A motor turns a valve's stem, and this nut climbs it, lifting or lowering the gate. Sizes are from the nut's centre.

- Stem: Tr20 × 4, left-hand, stainless steel, vertical, entering from above.
- The nut sits in a rubber-lined window in the gate, 29 mm wide and 23.5 mm high, open at both ends along the pipe. The gate is about 43 mm thick there, and a 23.5 mm stem passage crosses the window.
- It must not turn in the window, yet must let the gate tip 1.9° along the pipe without bending the stem.
- Thrust 12 kN in normal use, up or down, with at most 25 MPa on the rubber; 15 kN at the motor's limit.
- Runs wet, in water, with glycol below 0 °C, from −10 to 120 °C, 21 turns per stroke.
- Quantity: 3,000 a year.

A plain block does this job: its flats stop it turning, and the stem itself keeps it in the window. Brass CW617N runs well on stainless steel. Drawn flat bar already has the 28 × 22 mm section with rounded edges, so the part is only sawn, bored and threaded.

The section leaves 1 mm of play across and 1.5 mm in height. Over the 38 mm length the nut can cock by 1.5 / 38, or 2.3°, more than the gate's 1.9°.

The length also sets the pressure on the rubber. About 530 mm² of flat is left round the stem's passage, so 12 kN gives 23 MPa. A 30 mm nut would exceed the limit.

The 22 mm height holds about five working turns of thread, loaded to about 21 MPa at 12 kN. A 1.5 mm countersink at the top guides the stem in.

The model, in CadQuery:

```python
"""Stem nut."""

from math import ceil, radians, tan
import cadquery as cq

NUT_L = 38
NUT_W = 28
NUT_H = 22
NUT_R = 1
NUT_CHAMFER = 1.5
LEAD = 4
THREAD_DEPTH = 2.25
THREAD_TIP = 1.4
THREAD_ANGLE = 30
NUT_BORE = 16


def thread_groove(root, way):
    """One left-hand turn of the trapezoidal groove, starting on +x at z = 0; it opens outward (way 1) or inward (way -1)."""
    deep = THREAD_DEPTH + 0.25
    mouth = THREAD_TIP / 2 + deep * tan(radians(THREAD_ANGLE / 2))
    path = cq.Wire.makeHelix(LEAD, LEAD, root, lefthand=True)
    return (
        cq.Workplane("XZ")
        .polyline([
            (root, -THREAD_TIP / 2),
            (root + way * deep, -mouth),
            (root + way * deep, mouth),
            (root, THREAD_TIP / 2),
        ])
        .close()
        .sweep(path, isFrenet=True)
    )


nut = (
    cq.Workplane("XY")
    .box(NUT_L, NUT_W, NUT_H)
    .edges("|X")
    .fillet(NUT_R)
    .faces(">Z")
    .workplane(origin=(0, 0, 0))
    .cskHole(NUT_BORE, NUT_BORE + 2 * NUT_CHAMFER, 90)
)
groove = thread_groove(NUT_BORE / 2 + THREAD_DEPTH, -1)
turns = ceil(NUT_H / 2 / LEAD)
for turn in range(-turns, turns):
    nut = nut.cut(groove.translate((0, 0, turn * LEAD)))

result = nut
```
